This part joins a servo motor to the rear cover of a robot gearbox and must be light. Heights are in mm from the cover's face; angles are from the clocking pin, anticlockwise seen from the motor.

- Cover: aluminium, with a boss 29.97 across and 8 long. M3 threads can be placed freely on a 38.4 circle, 7 deep. A 2 mm pin on a 36 circle stands 4 proud.
- Motor face at 23: pilot 30, four M4 screws on a 46 circle at 45°, 135° and so on; frame 40 square.
- Inside, a clamp turns within 13.3 radius. Its screw lies at height 13, 8.5 off the axis and square to it; seen from the motor with its head up, it is left of the axis. A fitter must reach it with a 2.5 mm hex key while the motor is on.
- Motor torque: 0.95 N m peak.
- Indoors, splashes; 1,500 a year.

Both pilots are 30 mm, so one straight bore centres cover and motor together and clears the turning clamp by 1.7 mm. Outside, a 42 mm square leaves 2.7 mm of metal beyond the motor's M4 threads.

The four M3 screws to the cover cannot stand at 45°, where the motor screws are. They stand at 58° and every 90° from there. That leaves 1.1 mm between counterbore and motor thread, and room for the 6 mm key hole, 8.5 mm off centre at height 13. Their heads bear 9 mm below the motor face, so 20 mm screws reach 6 mm into the cover.

Left open, the key hole lets splashes reach the clamp and the motor's shaft. So a push-in rubber plug for a 6 mm hole shuts it once the clamp screw is tight. The plug has a head, which keeps it from slipping in to the clamp and lets the fitter pull it out again. Under the head it is at most 7 mm long, so that it stays out of the bore: the hole's shortest side measures 7.04 mm.

The pin's hole is 2.3 mm: it only sets the angle, and the bore does the centring.

6061-T6 is light and strong enough for 0.95 N m. Outline, motor face, bore and screw holes are milled in one holding, which keeps the motor square to the bore.

The part in CadQuery (millimetres):

```python
"""Adapter. Square motor adapter; the side hole lets a key reach the clamp screw. Origin: the face that lies on the cover."""

import math
import cadquery as cq

EDGE = 0.3  # broken edges and lead-ins
POINT_ANGLE = 140  # carbide drills
PITCH = {3: 0.5, 4: 0.7}
TAP_DRILL = {3: 2.5, 4: 3.3}
CLEARANCE = {3: 3.4, 4: 4.5}
M3_COUNTERBORE = 6
PIN_D = 2
PIN_LENGTH = 8
PIN_DEPTH = PIN_LENGTH / 2
PIN_PLAY = 0.3  # in the piece that a pin only clocks
ADAPTER_AT = 52  # names in _AT count from the gearbox's output face; take off 52 for the height from the cover's face
MOTOR_AT = 75
CLAMP_SCREW_AT, CLAMP_OFFSET = 65, 8.5
ADAPTER_SIDE, ADAPTER_CORNER, ADAPTER_ROUND, SIDE_HOLE_D = 42, 3, 1, 6  # a headed rubber plug, at most 7 long under its head, shuts the side hole
MOTOR_PILOT, MOTOR_CIRCLE, MOTOR_SCREWS, MOTOR_THREAD = 30, 46, 4, 8  # 40 mm servo face: pilot 30 H7, 4 x M4 on 46
ADAPTER_CIRCLE = 38.4
ADAPTER_SCREWS = 4
ADAPTER_SCREW_ANGLE = 58
ADAPTER_GRIP = 14
ADAPTER_PIN_CIRCLE = 36
ADAPTER_LENGTH = MOTOR_AT - ADAPTER_AT


def polar(diameter, angle):
    return diameter / 2 * math.cos(math.radians(angle)), diameter / 2 * math.sin(math.radians(angle))


def bolt_circle(diameter, count, start=0):
    return [polar(diameter, start + 360 * k / count) for k in range(count)]


ADAPTER_SPOTS = bolt_circle(ADAPTER_CIRCLE, ADAPTER_SCREWS, ADAPTER_SCREW_ANGLE)
ADAPTER_PIN_SPOTS = [polar(ADAPTER_PIN_CIRCLE, 0)]
MOTOR_SPOTS = bolt_circle(MOTOR_CIRCLE, MOTOR_SCREWS, 180 / MOTOR_SCREWS)


def revolved(*corners):
    """A round piece about Z, from corners (diameter, z)."""
    return cq.Workplane("XZ").polyline([(d / 2, z) for d, z in corners]).close().revolve(360, (0, 0, 0), (0, 1, 0)).val()


def point_length(diameter):
    return diameter / 2 / math.tan(math.radians(POINT_ANGLE / 2))


def core_depth(size, thread):
    """A blind hole is drilled three pitches deeper than it is tapped."""
    return thread + 3 * PITCH[size]


def drilled(diameter, depth):
    """A blind hole down from the origin, with the drill's point."""
    return revolved((0, 0), (diameter, 0), (diameter, -depth), (0, -depth - point_length(diameter)))


def tapped(size, thread):
    """A blind tapped hole down from the origin."""
    core, depth = TAP_DRILL[size], core_depth(size, thread)
    return revolved((0, 0), (size, 0), (size, -thread), (core, -thread), (core, -depth), (0, -depth - point_length(core)))


front = cq.Workplane(cq.Plane(origin=(0, 0, 0), xDir=(1, 0, 0), normal=(0, 0, -1)))  # looks toward the output
rear = cq.Workplane("XY", origin=(0, 0, ADAPTER_LENGTH))  # looks toward the motor
side = cq.Workplane("ZX", origin=(-CLAMP_OFFSET, ADAPTER_SIDE / 2, CLAMP_SCREW_AT - ADAPTER_AT))

motor_holes = rear.pushPoints(MOTOR_SPOTS).eachpoint(lambda loc: tapped(4, MOTOR_THREAD).moved(loc), True)
pin_holes = front.pushPoints(ADAPTER_PIN_SPOTS).eachpoint(lambda loc: drilled(PIN_D + PIN_PLAY, PIN_DEPTH + 0.5).moved(loc), True)

adapter = (
    cq.Workplane("XY")
    .box(ADAPTER_SIDE, ADAPTER_SIDE, ADAPTER_LENGTH, centered=(True, True, False))
    .edges("|Z")
    .fillet(ADAPTER_CORNER)
    .faces(">Z")
    .edges()
    .fillet(ADAPTER_ROUND)
    .copyWorkplane(rear)
    .pushPoints([(0, 0)])
    .hole(MOTOR_PILOT)
    .faces("<Z or >Z")
    .edges(cq.selectors.RadiusNthSelector(-1))
    .chamfer(EDGE)
    .copyWorkplane(side)
    .pushPoints([(0, 0)])
    .cskHole(SIDE_HOLE_D, SIDE_HOLE_D + 2 * EDGE, 90, depth=ADAPTER_SIDE / 2 - CLAMP_OFFSET / 2)
    .copyWorkplane(rear)
    .pushPoints(ADAPTER_SPOTS)
    .cboreHole(CLEARANCE[3], M3_COUNTERBORE, ADAPTER_LENGTH - ADAPTER_GRIP)
    .cut(motor_holes)
    .cut(pin_holes)
)

result = adapter
```
